- Seals the open top of a linear axis against dust while a carriage passes beneath it. The strip stands still; the carriage lifts it and lays it down.
- It lies on two side covers with a 35 mm gap between them, and on magnet tape 4 mm wide centred 21.2 mm either side of the middle.
- Held at both ends under clamps with M3 screws: 31 mm apart across, 1180 mm apart along.
- The frame is 1192 mm long, aluminium.
- At the carriage it rises 11.2 mm and comes down again within 130 mm, between pads 55.5 mm apart.
- About 10 million passes at 0.26 m/s; 0 to 40 °C.
- 1000 a year.

The strip must be magnetic, resist rust and bend ten million times. Hard-rolled 301 spring strip does all three; soft austenitic stainless would not hold to the magnets.

At 0.1 mm thick it takes a free arch over the carriage, with radii of about 120 mm at the crown and 75 mm at the feet. The tighter one costs 190,000 × 0.1 / (2 × 75) = 127 MPa, so the arch stays elastic and needs no tension.

The width of 50 mm covers both magnet tapes, overlaps each side cover by 7.5 mm and leaves 2.75 mm to the pads on each side.

The arch uses 2.5 mm more strip than the straight line, so the blank is about 1192.5 mm long and its ends stop 1 mm inside the frame. The screw holes are slots, 3.4 × 5.4 mm, so that the strip can be smoothed flat before it is clamped. It is laser cut and polished, which takes off the burr.

The part in CadQuery (millimetres):

```python
"""Cover strip. A flat spring strip as it lies over the carriage: the hump is elastic and travels along, and the carriage's middle is y = 0."""

import math
import cadquery as cq

LENGTH = 1218
CARRIAGE_Y = 525
PLATE_T = 13
BASE_L = LENGTH - 2 * PLATE_T
END_SCREW_Y = 6
STRIP_W = 50
STRIP_T, STRIP_END, STRIP_SLOT = 0.1, 1, 2  # slotted, so that it is smoothed flat before it is clamped
CROWN_R, FOOT_R, HUMP_ANGLE = 120, 75, 19.5  # the arch that the slack strip takes over the carriage
HUMP_RISE = (CROWN_R + FOOT_R) * (1 - math.cos(math.radians(HUMP_ANGLE)))
HUMP_END = (CROWN_R + FOOT_R) * math.sin(math.radians(HUMP_ANGLE))
CLAMP_SCREW_X = 15.5
CLEAR = {3: 3.4, 4: 4.5, 5: 5.5}  # ISO 273, medium
SIDES = (1, -1)
CLAMP_SPOTS = [(s * CLAMP_SCREW_X, 0) for s in SIDES]
CLAMP_Y = (END_SCREW_Y, BASE_L - END_SCREW_Y)

ends = {-1: STRIP_END - CARRIAGE_Y, 1: BASE_L - STRIP_END - CARRIAGE_Y}

# along the underside, then back along the top
profile = cq.Workplane("YZ").moveTo(ends[-1], 0)
for z, k in zip((0, STRIP_T), SIDES):
    r = CROWN_R - STRIP_T / 2 + z
    crest_y = r * math.sin(math.radians(HUMP_ANGLE))
    crest_z = HUMP_RISE + z - r * (1 - math.cos(math.radians(HUMP_ANGLE)))
    profile = (
        profile.lineTo(-k * HUMP_END, z)
        .tangentArcPoint((-k * crest_y, crest_z), relative=False)
        .threePointArc((0, HUMP_RISE + z), (k * crest_y, crest_z))
        .tangentArcPoint((k * HUMP_END, z), relative=False)
        .lineTo(ends[k], z)
        .lineTo(ends[k], STRIP_T - z)
    )
strip = profile.close().extrude(STRIP_W / 2, both=True)

slots = (
    cq.Workplane("XY")
    .pushPoints([(x, y - CARRIAGE_Y) for x, _ in CLAMP_SPOTS for y in CLAMP_Y])
    .slot2D(STRIP_SLOT + CLEAR[3], CLEAR[3], 90)
    .extrude(STRIP_T)
)

result = strip.cut(slots)
```
